A servo reads its output angle from a potentiometer below the output gear. The two shafts are never quite in line, and any play between them makes the horn hunt.

Design the link that joins them:
- Potentiometer side: a flat blade, 1.6 mm thick and 3.0 mm wide, coming from below. Its narrow edges are rounded to the 3.0 mm shaft, and its tip has a 0.3 mm chamfer all round.
- Gear side: a blind socket, open below, 4.72 × 3.8 mm with 0.6 mm corners. Its long side is parallel to the blade's width. The blade's tip ends 0.1 mm short of the socket's ceiling, and its flats are 2.2 mm long.
- Turn with no free play, and accept 0.2 mm of offset in any direction without loading the potentiometer sideways.
- The link goes into the gear first; the blade then enters blind.
- Torque is only the potentiometer's friction. 20,000 a year.

Zero play and free offset call for an Oldham coupling: tight across one pair of flats on each side, and free to slide along them. At this size it can be one small block.

The block is 4.6 mm long, and 4.8 mm over the two small upright ribs on each end. The socket is 4.72 mm, so the ribs grip by 0.08 mm. It is 3.4 mm wide in 3.8 mm, so it can slide 0.2 mm each way. Its slot is 1.72 mm wide, and 1.52 mm between the two ribs on each side, which is again 0.08 mm tight on the 1.6 mm blade, and 3.4 mm long on the blade's 3.0 mm, which gives the other 0.2 mm each way.

Plain PA6 is tough enough for its ribs to crush without cracking, and slides well. The walls beside the slot are 0.84 mm thick and flex a little. The block is moulded, 2 mm high, to stay on the blade's flats. Chamfers round the top edge lead it into the socket. The blade can be 0.4 mm off the slot, 0.2 mm by offset and 0.2 mm by the block's own slide; the 0.2 mm chamfer at the slot's mouth and the 0.3 mm one on the blade's tip together catch 0.56 mm.

The ribs let the block slide. A plain 4.8 mm block with a 1.52 mm slot would have its two 0.94 × 2 mm walls squeezed lengthwise by 1.7%, which at 1 GPa for moist PA6 takes about 60 N; with a friction of 0.2 at both ends, some 25 N would bear sideways on the potentiometer before the block moved. The ribs are half-round, 0.1 mm proud and 0.9 mm high, and crush to fit. Each is flattened by 0.04 mm over some 0.08 mm², so at 50 MPa the two on a face press with 8 N, and the block slides at about 3 N. That much still reaches the potentiometer, since a grip without play has some friction.

The end ribs taper upwards from the block's foot, to 4.7 mm over their tops, and so enter the socket freely. The slot's ribs are at its top, where the blade arrives already centred; they reach down past its tip chamfer and bear on 0.5 mm of its full thickness. A running trial must show that the ribs stay tight, and that the potentiometer reads true under the 3 N.

The model, in CadQuery:

```python
"""Potentiometer key. An Oldham key without play: its ends grip the output gear and slide in x, its slot grips the blade and slides in y."""

import cadquery as cq

FLOAT = 0.2
LEAD_IN = 0.3
KEY_L = 4.8  # over the ribs
KEY_W = 3.4
KEY_H = 2
KEY_R = 0.6
KEY_GRIP = 0.08
KEY_SLIDE = 0.4
POT_SHAFT_D = 3
POT_BLADE_T = 1.6
RIB_R = 0.1
RIB_H = 0.9
RIB_PITCH = 1.8
BODY_L = KEY_L - 2 * RIB_R
SLOT_W = POT_BLADE_T - KEY_GRIP + 2 * RIB_R

slot = (
    cq.Workplane("XY")
    .rect(SLOT_W, POT_SHAFT_D + KEY_SLIDE)
    .extrude(KEY_H)
    .edges("|Z")
    .fillet(FLOAT)
)
key = (
    cq.Workplane("XY")
    .rect(KEY_W, BODY_L)
    .extrude(KEY_H)
    .edges("|Z")
    .fillet(KEY_R)
    .faces(">Z")
    .edges()
    .chamfer(LEAD_IN)
    .cut(slot)
    .faces("<Z")
    .wires(cq.selectors.LengthNthSelector(0))
    .edges()
    .chamfer(FLOAT)
)

# Ribs that crush to fit: on the ends they taper to enter the socket, in the slot they reach below the blade's tip chamfer.
end_rib = cq.Solid.makeCone(RIB_R, RIB_R / 2, RIB_H)
end_ribs = (
    cq.Workplane("XY")
    .rarray(RIB_PITCH, BODY_L, 2, 2)
    .eachpoint(lambda loc: end_rib.moved(loc))
)
slot_ribs = (
    cq.Workplane("XY", origin=(0, 0, KEY_H))
    .rarray(SLOT_W, RIB_PITCH, 2, 2)
    .circle(RIB_R)
    .extrude(-RIB_H)
)

result = key.union(end_ribs).union(slot_ribs)
```
